- Rolling tooth between a fixed iron ring and two orbiting steel discs in a robot gearbox.
- Lies loose in an 8 mm round groove, just under half wrapped, on a 200 mm circle. It may turn there.
- The groove is 32 mm long, and a bearing ring closes each end.
- Two hardened discs with 39 lobes, each 15.9 mm wide, press on it in turn. Half of the 40 pins share a disc's load at a time, at levers of up to 78 mm.
- Each disc passes 3,920 N m in an emergency stop.
- Play between groove, pin and lobe adds directly to the joint's lost motion.
- During assembly the second disc slides over the standing pins.
- Runs in grease. Forty go into each gearbox, 200,000 a year.

At 200,000 a year the pin should come off a header, not a lathe. It is cropped from 100Cr6 wire and chamfered in the header, then through hardened and ground centreless. This steel hardens right through a section this thin, which suits rolling contact all round.

The peak load follows from the sharing: 3920 / (0.078 x 20 x 0.5) = 5.0 kN on one pin from one disc.

The diameter is 7.998 mm, 0.002 mm under the groove, so the pin turns freely and adds little lost motion. Pins are picked by grade to hold that play. The length of 31.8 mm leaves 0.2 mm of end float between the bearing rings.

Chamfers of 0.6 mm lead the pin into its groove and the second disc over its end. There is no head or shoulder, so it fits either way up.

The part in CadQuery (millimetres):

```python
"""Ring pin."""

import cadquery as cq

LAND_W = 32  # pin land between the main bearings
PIN_D = 8
PIN_PLAY, PIN_L, PIN_EDGE = 0.002, LAND_W - 0.2, 0.6

result = (
    cq.Workplane("XY")
    .circle((PIN_D - PIN_PLAY) / 2)
    .extrude(PIN_L / 2, both=True)
    .edges("%CIRCLE and (>Z or <Z)")
    .chamfer(PIN_EDGE)
)
```
